The far end of a ball screw needs a support that holds it radially and lets it grow in length. Taking the screw's axis as datum, the bed's end face is 150 mm wide and reaches from 51.5 to 21.5 mm below; it has three M8 threads 60 mm apart, 36.5 mm below, and one 3 mm pin 71.5 mm to the right, seen from outside, 48 mm below. The screw's 10 mm journal reaches 11 mm past that face, with a 10 x 26 x 8 mm ball bearing flush with the face and a circlip behind it. The sliding table, whose end spans 6 to 34 mm above the axis, stops against this part, with up to 5,100 N if the motor stalls. Loads overhanging the table pass over at 34 mm. Yearly need: 1,000.

The part is both bearing seat and end stop, so it is one 15 mm plate of 6061-T6, milled and anodised. The 26 mm seat is 9 mm deep for an 8 mm bearing, and nothing clamps the outer ring, so it slides as the screw warms. A 20 mm opening behind clears the circlip and journal.

The bearing places the plate on the screw's axis. The pin therefore runs in a slot and only stops the plate from turning; a second pin would fight the bearing. The seat is bored in the set-up that mills the slot.

The top edge is 31.5 mm above the axis: enough to meet the table, yet 2.5 mm below any overhanging load. A stalled table pushing on that edge bends the plate most across the M8 counterbores: 5,100 x 68 / (108 x 15² / 6) = 86 MPa, well within 6061-T6.

The model, in FreeCAD:

```python
"""End plate."""

import FreeCAD as App
import Part
from FreeCAD import Vector

CLEARANCE = {3: 3.4, 5: 5.5, 6: 6.6, 8: 9}
COUNTERBORE = {3: 6, 5: 9.5, 6: 11, 8: 14}
EDGE = 0.5
BASE_W = 150
BASE_H = 30
CELL = 30
SEAT_DEEP = 0.5
SEAT_Z = BASE_H - SEAT_DEEP
AXIS_Z = SEAT_Z + 22
PLATE_T = 15
END_PLATE_H = 83
PLATE_SCREW = (8, 20)
PLATE_SINK = 10.5
PLATE_DOWEL_IN = 3.5
PLATE_DOWEL_HOLE = 6
PLATE_SLOT = (4, 3.02)  # a pin in this slot clocks the plate; the bearing locates it
PLATE_LIFT = 0.5  # the plate stays clear of the face that the base is bolted to
TAIL_BEARING = (10, 26, 8)  # 6000-2Z
TAIL_SEAT_D, TAIL_SEAT_DEEP, TAIL_OPENING = TAIL_BEARING[1], 9, 20  # the outer ring floats


def grid(step_x, step_y, count_x=2, count_y=2, centre=(0, 0)):
    return [(centre[0] + step_x * (i - (count_x - 1) / 2), centre[1] + step_y * (j - (count_y - 1) / 2)) for j in range(count_y) for i in range(count_x)]


PLATE_SCREW_SPOTS = grid(2 * CELL, 0, 3, 1, (0, BASE_H / 2 - AXIS_Z))
PLATE_SLOT_SPOT = grid(BASE_W - 2 * PLATE_DOWEL_IN, 0, 2, 1, (0, PLATE_DOWEL_IN - AXIS_Z))[1]


def rim(part, radius, z):
    """The circular edges of that radius at that height."""
    return [e for e in part.Edges if isinstance(e.Curve, Part.Circle) and abs(e.Curve.Radius - radius) < 1e-3 and abs(e.Curve.Center.z - z) < 1e-3]


def slab(width, height, thickness, below, corner=EDGE):
    """A chamfered plate from z = 0 up, whose lower edge lies at y = -below."""
    x, y0, y1 = width / 2, -below, height - below
    outline = Part.makePolygon([
        Vector(-x + corner, y0, 0),
        Vector(x - corner, y0, 0),
        Vector(x, y0 + corner, 0),
        Vector(x, y1 - corner, 0),
        Vector(x - corner, y1, 0),
        Vector(-x + corner, y1, 0),
        Vector(-x, y1 - corner, 0),
        Vector(-x, y0 + corner, 0),
        Vector(-x + corner, y0, 0),
    ])
    plate = Part.Face(outline).extrude(Vector(0, 0, thickness))
    edges = [e for e in plate.Edges if abs(e.Vertexes[0].Z - e.Vertexes[-1].Z) < 1e-6]
    return plate.makeChamfer(EDGE, edges)


def slot(length, width, depth, spot):
    """A slot along x with round ends, from z = 0 up."""
    x, y = spot
    r = width / 2
    c = length / 2 - r
    outline = Part.Wire([
        Part.LineSegment(Vector(x - c, y - r, 0), Vector(x + c, y - r, 0)).toShape(),
        Part.Arc(Vector(x + c, y - r, 0), Vector(x + c + r, y, 0), Vector(x + c, y + r, 0)).toShape(),
        Part.LineSegment(Vector(x + c, y + r, 0), Vector(x - c, y + r, 0)).toShape(),
        Part.Arc(Vector(x - c, y + r, 0), Vector(x - c - r, y, 0), Vector(x - c, y - r, 0)).toShape(),
    ])
    return Part.Face(outline).extrude(Vector(0, 0, depth))


def end_plate_blank(height):
    """The plate without its bearing seat and opening. The origin is on the screw's axis in the inner face; z points outward."""
    size = PLATE_SCREW[0]
    plate = slab(BASE_W, height - PLATE_LIFT, PLATE_T, AXIS_Z - PLATE_LIFT)
    for x, y in PLATE_SCREW_SPOTS:
        plate = plate.cut(Part.makeCylinder(CLEARANCE[size] / 2, PLATE_T + 2, Vector(x, y, -1)))
        plate = plate.cut(Part.makeCylinder(COUNTERBORE[size] / 2, PLATE_SINK + 1, Vector(x, y, PLATE_T - PLATE_SINK)))
    return plate.cut(slot(*PLATE_SLOT, PLATE_DOWEL_HOLE, PLATE_SLOT_SPOT))


plate = end_plate_blank(END_PLATE_H)
plate = plate.cut(Part.makeCylinder(TAIL_OPENING / 2, PLATE_T + 2, Vector(0, 0, -1)))
plate = plate.cut(Part.makeCylinder(TAIL_SEAT_D / 2, TAIL_SEAT_DEEP))  # seat of the 6000 bearing
plate = plate.makeChamfer(EDGE, rim(plate, TAIL_SEAT_D / 2, 0) + rim(plate, TAIL_OPENING / 2, PLATE_T))

result = plate
Part.show(result)
```
